We need the side frame that ties a robotic mower's roof tray to its body on the +x side. People will lift the mower by it: allow 95 N upward. A hose must reach the body behind it.

Datum: ground z = 0, centre line x = 0, y rearward; mm. The PC-ABS body's ledge is the plane z = 143 + 0.128y. It has three sockets 8 deep, each with a 3.5 screw from below: (196, −14), 7.5 across; (127, −172), a slot 7.5 wide that points at the first; (162, 104), 8.6 across.

The tray's rim rises to the rear by 8.4° and passes z = 292 at y = 0. Its bosses take 3.5 screws from above at x = 74, at −40.9, 64.1 and 169.1 along the slope from that point. The hood's side is at x = 87.

Stay inside x = 230, and behind y = 120 inside x = 165, where the tyre runs. Sun, rain and parcel knocks. 20,000 a year.

A long, open frame that people lift by needs stiffness, so I mould it in PA6-GF30. It is a faceted shell, hollow at the back, with walls mostly 3 to 4 mm thick. Four openings with bevelled edges let the hose through and leave bars to hold.

The mould opens sideways. One slide forms the underside of the lowest bar with its three spigots, 7.2 mm thick, each with a blind hole for its screw. The first spigot places the frame, the slot aims it, and the wide socket leaves room for nylon and PC-ABS to shrink differently.

At the tray I use forks in place of holes. Two prongs, 3 mm thick, pass each screw with about 4.3 mm between them. They draw with the mould, need no further slides, and let the frame slide in from the side. Most of the 95 N hangs on the three spigot screws, about 32 N each if they share it. Edges that would run out thin are chamfered to a land.

CAD program (CadQuery, mm):

```python
"""Left truss."""

import math
import cadquery as cq

UP = (0, 0, 1)
SIDES = (1, -1)
WALL = 3.2
COVE = WALL / 2
PILOT = {2.9: 2.5, 3.5: 3.0, 4.2: 3.6}  # by the size of the thread-forming screw
SEAM_Z = 122
SEAM_SLOPE = 0.128
BAND = 21
BODY = [(46, -278, 6), (52, -312, 5), (88, -312, 6), (101, -245, 30), (138.5, -180, 20), (150, -143, 20), (210, -88, 28), (210, 72, 22), (137, 150, 30), (137, 348, 26)]
SPIGOT_D, SPIGOT = 7.2, 8  # diameter at the tip, and length below the ledge
TRUSS_FEET = [(196, -14), (127, -172), (162, 104)]
RAKE, CROWN_Z = 8.4, 320
RAKED = cq.Location((0, 0, CROWN_Z), (1, 0, 0), RAKE)
TRAY_RIM = -27.5
TRUSS_TABS = [(74, -45), (74, 60), (74, 165)]  # x and y in the raked frame, whose y = 0 meets the rim 4.1 behind the brief's point
TAB_T = 3
NODES = {
    "foot": (107, -190, 114), "knee": (106, -167, 154), "neck": (103, -110, 253), "bend": (102.4, -99, 267), "crest": (101.4, -83, 277.5), "brow": (100, -64, 283), "tail": (98, 199, 322),
    "upper": (118, 2, 262), "fork": (117, 44, 263), "lower": (148, -47, 211), "post": (150, 131, 194), "heel": (152, 188, 166),
    "toe": (131, -184, 118), "corner": (204, 68, 154), "waist": (152, 126, 160),
    "rail": (104, 156, 301), "rail end": (104, 199, 307), "under": (102, 174, 277), "under end": (102, 199, 283), "notch": (100, 114, 250), "spur": (138, 228, 172),
}
RIDGE, RETURN = ["foot", "knee", "neck", "bend", "crest", "brow", "tail"], (-24, -3.7, 9)
FACETS = [
    ("foot", "toe", "knee"), ("knee", "toe", "lower"), ("toe", "corner", "lower"), ("knee", "lower", "neck"), ("neck", "lower", "upper"), ("neck", "upper", "bend"), ("bend", "upper", "crest"), ("crest", "upper", "brow"),
    ("brow", "upper", "fork"), ("brow", "fork", "rail"), ("brow", "rail", "tail"), ("tail", "rail", "rail end"), ("upper", "lower", "fork"), ("lower", "post", "fork"), ("lower", "corner", "post"),
    ("corner", "waist", "post"), ("waist", "heel", "post"), ("rail", "under", "rail end"), ("rail end", "under", "under end"), ("fork", "under", "rail"), ("fork", "notch", "under"),
    ("fork", "post", "notch"), ("post", "spur", "notch"), ("post", "heel", "spur"),
]
TRUSS_DEPTH, TRUSS_X = (-3.2, 0.4, -2.0), 88.8  # through the wall; the edge that meets the hood
WINDOWS = [  # corners (x, y, z, radius) of each opening's rim, and of its throat
    ([(108, -151, 166, 4), (142, -49, 219, 20), (118, -3, 258, 8), (104, -98, 264, 10)], [(101, -134, 177, 3), (132, -52, 219.5, 16), (109, -11, 250, 6), (97, -84, 259, 6)]),
    ([(147, -40, 211, 7), (202, 66, 160, 7), (150, 126, 195, 10), (119, 27, 260, 14)], [(137, -17, 206, 5), (186, 62, 165, 3), (140, 108, 193, 6), (110, 36, 248, 7)]),
    ([(113, -166, 142, 4), (126, -170, 108, 2), (214, 78, 142, 2), (149, -47, 206, 24)], [(109, -156, 131, 2), (116, -158, 112, 1), (196, 36, 141, 1), (140, -39, 190, 14)]),
    ([(101, -72, 277, 1.5), (116, 30, 265, 90), (103, 160, 305, 1)], [(93, -38, 275, 1), (107, 34, 267, 70), (95, 122, 296, 1)]),
]
TRUSS_EDGE = [(-196, 105, 0), (201, 150, 0), (201, 183, 0), (98, 252, 10), (172, 286, 40), (193, 290, 0), (186, 338, 0), (-196, 300, 0)]
TRUSS_LANDS = [((118, 158, 211), 1.2), ((132, -120, 168), 1.2), ((96, -7, 272), 0.8), ((116, -86, 202), 0.6)]  # a point on each edge that would run out thin, and its chamfer
SILL = [(0.8, 0), (9, 9.5), (19, 10.2)]  # steps in from the body's outline and up from its ledge
SILL_LAND = (1.5, 0.9)  # step in and height of the land on its outer edge
SILL_ENDS, SILL_UNDER, SILL_FOOT = (-194.6, 116.6), 6.4, [(92, -190, 1), (116, -190, 1), (128, -160, 1), (109, -160, 1), (92, -178, 1)]


def loop(corners):
    """A closed wire through corners (x, y, z, radius), each rounded by its radius."""
    turns = []
    for before, corner, after in zip([corners[-1], *corners], corners, [*corners[1:], corners[0]]):
        at, radius = cq.Vector(*corner[:3]), corner[3]
        back, on = (cq.Vector(*before[:3]) - at).normalized(), (cq.Vector(*after[:3]) - at).normalized()
        half = back.getAngle(on) / 2
        reach = radius / math.tan(half)
        turns.append((at + back * reach, at + (back + on).normalized() * (radius / math.sin(half) - radius), at + on * reach) if radius else (at,))
    edges = []
    for turn, following in zip(turns, [*turns[1:], turns[0]]):
        edges += [cq.Edge.makeThreePointArc(*turn)] if len(turn) == 3 else []
        edges.append(cq.Edge.makeLine(turn[-1], following[0]))
    return cq.Wire.assembleEdges(edges)


def whole(half):
    return [*half, *((-x, y, r) for x, y, r in reversed(half))]


def oblong(width, length, radius, x=0, y=0):
    return [(x + a * width / 2, y + b * length / 2, radius) for a, b in ((1, -1), (1, 1), (-1, 1), (-1, -1))]


def inset(outline, depth, least=0.4):
    """The outline drawn in by depth all round; no rounded corner gets tighter than least."""
    sense = math.copysign(1, sum(a[0] * b[1] - b[0] * a[1] for a, b in zip(outline, [*outline[1:], outline[0]])))
    corners = []
    for before, (x, y, radius), after in zip([outline[-1], *outline], outline, [*outline[1:], outline[0]]):
        a, b = cq.Vector(x - before[0], y - before[1]).normalized(), cq.Vector(after[0] - x, after[1] - y).normalized()
        shift = cq.Vector(-a.y - b.y, a.x + b.x) * (sense * depth / (1 + a.dot(b)))
        corners.append((x + shift.x, y + shift.y, radius and max(radius - depth * sense * math.copysign(1, a.cross(b).z), least)))
    return corners


def level(outline, z, depth=0, slope=0):
    """The outline, drawn in by depth, on a plane that rises to the rear by slope."""
    return loop([(x, y, z + slope * y, r) for x, y, r in inset(outline, depth)])


def upright(profile, x, depth=0):
    return loop([(x, y, z, r) for y, z, r in inset(profile, depth)])


def stack(*wires):
    return cq.Solid.makeLoft(list(wires), True)


def taper(length, draft):
    return abs(length) * math.tan(math.radians(draft))


def slab(outline, z0, z1, draft=1.0, slope=0):
    """The outline at z0, drafted in toward z1."""
    return stack(level(outline, z0, 0, slope), level(outline, z1, taper(z1 - z0, draft), slope))


def post(at, way, d, length, draft=0.6):
    """A boss or core pin of diameter d at its tip, which widens toward its root."""
    return cq.Solid.makeCone(d / 2, d / 2 + taper(length, draft) * math.copysign(1, draft) if draft > 0 else d / 2 - taper(length, -draft), length, cq.Vector(*at), cq.Vector(*way))


def cored(at, way, d, length):
    """A moulded hole of diameter d at its mouth, which narrows with its depth."""
    return post(at, way, d, length, -0.7)


def edges_at(shape, z, slope=0):
    """The edges that lie on a plane which rises to the rear by slope."""
    return [edge for edge in shape.Edges() if all(abs(p.z - slope * p.y - z) < 0.02 for p in (edge.positionAt(t) for t in (0, 0.5, 1)))]


def coved(form, z, slope=0, radius=COVE):
    """The form, rounded where its walls meet the floor or roof at that height."""
    return form.fillet(radius, edges_at(form, z, slope))


def seam(y):
    return SEAM_Z + SEAM_SLOPE * y


def socket_z(y):
    """Floor of a spigot's socket in the body's ledge."""
    return seam(y) + BAND - SPIGOT


def lattice(shift, reach):
    """The truss's facets, moved by shift and swept inward by reach."""
    shift, reach, fold = cq.Vector(*shift), cq.Vector(*reach), cq.Vector(*RETURN)
    at = {name: cq.Vector(*corner) + shift for name, corner in NODES.items()}
    sheet = [[at[name] for name in facet] for facet in FACETS]
    sheet += [[at[a], at[b], at[b] + fold, at[a] + fold] for a, b in zip(RIDGE, RIDGE[1:])]
    edges = [(a, b) for facet in sheet for a, b in zip(facet, [*facet[1:], facet[0]])]
    rim = [[a, b, b + reach, a + reach] for a, b in edges if (b, a) not in edges]
    facets = sheet + [[p + reach for p in facet] for facet in sheet] + rim
    faces = [cq.Face.makeFromWires(cq.Wire.makePolygon(facet, close=True)) for facet in facets]
    return cq.Solid.makeSolid(cq.Shell.makeShell(faces)).fix()


def funnel(rim, throat, wall=0):
    """A window of the truss: a bevel from its rim down to its throat; with a wall's thickness, the back of that bevel."""
    def ring(corners, sunk, grow):
        return [(x - sunk, y, z, r) for (x, *_), (y, z, r) in zip(corners, inset([corner[1:] for corner in corners], -grow))]

    def side_view(corners):
        return [corner[1:] for corner in corners]

    mouth, neck = ring(rim, wall - 1.5, 0.75 * wall + 0.8), ring(throat, wall, 0.75 * wall)
    lip = [loop(ring(throat, wall + 0.4, -0.8))] if wall else []
    return stack(upright(side_view(mouth), 240, -3), loop(mouth), loop(neck), *lip, upright(side_view(throat), 60, 2.4 if wall else 1.5))


def under_ledge(inner, outer):
    """All that lies less than so high over the body's ledge, toward the middle and toward the side."""
    def side_view(rise):
        return [(-250, 60, 0), (250, 60, 0), (250, seam(250) + BAND + rise, 0), (-250, seam(-250) + BAND + rise, 0)]

    return stack(upright(side_view(inner), 50), upright(side_view(outer), 250))


def sill_step(depth, rise):
    return level(whole(BODY[3:]), SEAM_Z + BAND + rise, depth, SEAM_SLOPE)


def under_sill(over):
    (out, _), (knee, _), (edge, top) = SILL
    form = stack(sill_step(out + 3, -1), sill_step(knee + 1, SILL_UNDER - 0.3), sill_step(edge, SILL_UNDER), sill_step(edge + 0.2, top + over))
    return coved(form, SEAM_Z + BAND + SILL_UNDER - 0.3, SEAM_SLOPE)


def sill_span():
    front, rear = SILL_ENDS
    side_view = oblong(rear - front, 200, 0, (front + rear) / 2, SEAM_Z)
    return stack(upright(side_view, 60), upright(side_view, 240, 2.6))


def sill():
    """The truss's lowest bar, which follows the body's wing."""
    ledge, (edge, top), (land, rise) = SEAM_Z + BAND, SILL[-1], SILL_LAND
    foot = cq.Workplane(obj=slab(SILL_FOOT, ledge + SILL_UNDER - 0.9, ledge + top + 0.3, 1, SEAM_SLOPE)).intersect(
        cq.Workplane(obj=stack(sill_step(edge - 1, 0), sill_step(edge - 1, 20)))
    )
    return (
        cq.Workplane(obj=stack(sill_step(land, 0), sill_step(land + 0.05, rise), sill_step(*SILL[1]), sill_step(edge + 1, top + 0.1)))
        .cut(cq.Workplane(obj=under_sill(1)))
        .intersect(cq.Workplane(obj=sill_span()))
        .union(foot)
    )


def truss():
    gap = oblong(44, 60, 0, 59, 160)  # no sill behind the lowest window's corner
    tabs = [(x, oblong(5, TAB_T, 0, y + side * 4.6, TRAY_RIM + TAB_T / 2)) for x, y in TRUSS_TABS for side in SIDES]
    prongs = [stack(upright(prong, x - 5, 0.08), upright(prong, 110, -0.34)).moved(RAKED) for x, prong in tabs]
    footing = (
        cq.Workplane(obj=under_ledge(7.4, 9.6))
        .intersect(cq.Workplane(obj=sill_span()))
        .cut(cq.Workplane(obj=stack(upright(gap, 150), upright(gap, 220, 1.5))))
    )
    hollow = lattice(TRUSS_DEPTH, (-40, 0, 0)).cut(*(funnel(rim, throat, 2.6) for rim, throat in WINDOWS), *prongs, footing.val()).clean()

    frame = cq.Workplane(obj=lattice((0, 0, 0), (-30, 0, 0)).cut(*(funnel(rim, throat) for rim, throat in WINDOWS)).clean())
    frame = frame.intersect(cq.Workplane(obj=stack(upright(TRUSS_EDGE, TRUSS_X), upright(TRUSS_EDGE, 240, 1.8))))
    frame = cq.Workplane(obj=frame.val().cut(under_ledge(1.6, -0.6), under_sill(0.1)).clean())
    frame = frame.union(sill()).cut(cq.Workplane(obj=hollow))
    for point, length in TRUSS_LANDS:
        spot = cq.Vertex.makeVertex(*point)
        edge = min(frame.edges().vals(), key=lambda e: e.distance(spot))
        frame = frame.newObject([edge]).chamfer(length)
    for x, y in TRUSS_FEET:
        frame = frame.union(cq.Workplane(obj=post((x, y, socket_z(y)), UP, SPIGOT_D, SPIGOT + 7.6)))
    inboard = cq.Workplane(origin=(0, -100, 250)).box(TRUSS_X, 300, 100, centered=False)
    for prong in prongs:
        frame = frame.union(cq.Workplane(obj=prong).intersect(inboard))
    for x, y in TRUSS_FEET:
        frame = frame.cut(cq.Workplane(obj=cored((x, y, socket_z(y) - 1), UP, PILOT[3.5], SPIGOT + 8)))
    return frame


result = truss()
```
